An inductive switch under a robot's carriage must trip before the carriage meets its end buffers. We need the target it senses, one for each end of the track, so 24 a year.

The target stands on the flat top of a steel tube; measure heights from there. The switch looks straight down. Its 12 mm face is 29.6 mm up and can be adjusted by its lock nut. It senses steel at 4 mm, and we want a gap of about 2 mm. The carriage's underside passes at 31 mm.

Along the track, the switch must see the target from 40 mm before buffer contact until contact. The safety controller latches the trip after that. Nothing touches the target. The carriage passes at up to 1.57 m/s, in dust and oil mist.

The switch's range is given for steel, so the target is mild steel, and it can be welded to the tube. A plain block, laser-cut from 20 mm plate and stood on edge, needs no machining.

Its height of 28 mm leaves 1.6 mm to the switch as set, within the 4 mm range, and 3 mm to the carriage. The lock nut takes up the plate's and the weld's tolerance.

It is 20 mm wide, so a 12 mm face has 4 mm to spare each side if the weld is a little off line.

Along the track it is 60 mm long: the 40 mm asked for, and 20 mm more into the buffer's stroke. In a hard run-in the switch can leave it again, which the latched trip allows.

No slots or screws: adjustment is all in the switch.

The part in FreeCAD (millimetres):

```python
"""Track cam."""

import FreeCAD as App
import Part
from FreeCAD import Vector

SWITCH_CAM = (60, 20)
TRACK_CAM_HEIGHT = 28


def switch_cam(height):
    """Along x, standing on z = 0."""
    return Part.makeBox(SWITCH_CAM[0], SWITCH_CAM[1], height, Vector(-SWITCH_CAM[0] / 2, -SWITCH_CAM[1] / 2, 0))


def make_track_cam():
    return switch_cam(TRACK_CAM_HEIGHT)


result = make_track_cam()
Part.show(result)
```
